- Covers the middle of a probe card's circuit board, as an insulating floor to which fine wires and copper ground strips are stuck.
- Datum: card centre, y along the needle rows; all in mm.
- Two rails, 72 × 6, press on it along y = ±38. Their M2 screws pass at x = −33, −24, 0 and 33.
- Dowels pass freely: 7 diameter at (0, ±21.5), 9 at (−27.1, ±21.5) and (26.1, ±21.5).
- A microscope looks through the board's central slot, 3 wide and 32 long in y.
- An iron must reach 36 solder lands at x = −16, −18 and −20, y within ±14.7.
- Strip feet, 3.2 wide, stand at x = −12.9 and 34.1, from y = ±18.5 to ±21.
- Steel carriers sit 1.5 above the board, whose thickness varies by ±0.2. Never touch them.
- 20 to 85 °C; 300 a year.

This is an insulating sheet with a crowded hole pattern, so I drill and rout it from G10. Glass-epoxy does not melt if the iron slips at the lands.

At 1 mm thick it leaves 0.5 mm of air under the carriers, and 0.3 mm over the thickest board.

The outline is 72 × 82 mm. It ends flush with the rails, so they bear over their full width. It also carries the outer strip feet, which reach x = 35.7 mm, 0.3 mm inside the edge.

The lands show through one opening of 6 × 35 mm, centred at x = −18 mm. That gives the iron at least 1 mm beyond the outer land centres. The nearest strip feet still stand on solid sheet, 1.7 mm from the opening.

Holes of 7.4 and 9.4 mm leave 0.2 mm all round the dowels, and the screws get 2.4 mm. The sight slot repeats the board's 3 × 32 mm.

The part in build123d (millimetres):

```python
"""Field plate."""

from collections import namedtuple
from build123d import *

SIGHT_W, SIGHT_L = 3, 32  # slot through which the head's tips are seen from the tester side
CLEAR = {2: 2.4, 3: 3.4}  # clearance holes, by thread
FIELD_T = 1
WELL_X, WELL_W, WELL_L, WELL_R = -18, 6, 35, 1.5  # opening over the solder lands
RAIL_L = 72
RAIL_W = 6
RAIL_Y = 38
RAIL_HOLES = (-33, -24, 0, 33)
FIELD_W, FIELD_L = RAIL_L, 2 * RAIL_Y + RAIL_W
CORNER_R = 1
Dowel = namedtuple("Dowel", "bore spigot body passage")
DOWELS = {3: Dowel(3.2, 5, 7, 7.4), 5: Dowel(5.3, 7, 9, 9.4)}  # by thread
OUTER_X = 21.6
SCREW_Y = 21.5
Bar = namedtuple("Bar", "x width length screw_x near_r far_r")  # x and screw_x run outward from x = ±OUTER_X
OUTPUT_BAR = Bar(6.5, 14, 61, 5.5, CORNER_R, CORNER_R)
INPUT_BAR = Bar(4.5, 12, 56, 4.5, 5.5, 2.5)
SCREWS = {2: [(x, y) for y in (-RAIL_Y, RAIL_Y) for x in RAIL_HOLES],
          3: [(0, y) for y in (-SCREW_Y, SCREW_Y)],
          5: [(x, y) for x in (-OUTER_X - OUTPUT_BAR.screw_x, OUTER_X + INPUT_BAR.screw_x) for y in (-SCREW_Y, SCREW_Y)]}
PASSAGES = {2: CLEAR[2], **{thread: dowel.passage for thread, dowel in DOWELS.items()}}  # holes in the laminates

with BuildPart() as plate:
    with BuildSketch():
        RectangleRounded(FIELD_W, FIELD_L, CORNER_R)
        SlotOverall(SIGHT_L, SIGHT_W, rotation=90, mode=Mode.SUBTRACT)
        with Locations((WELL_X, 0)):
            RectangleRounded(WELL_W, WELL_L, WELL_R, mode=Mode.SUBTRACT)
    extrude(amount=FIELD_T)
    for thread, places in SCREWS.items():
        with Locations(places):
            Hole(PASSAGES[thread] / 2)

result = plate.part
```
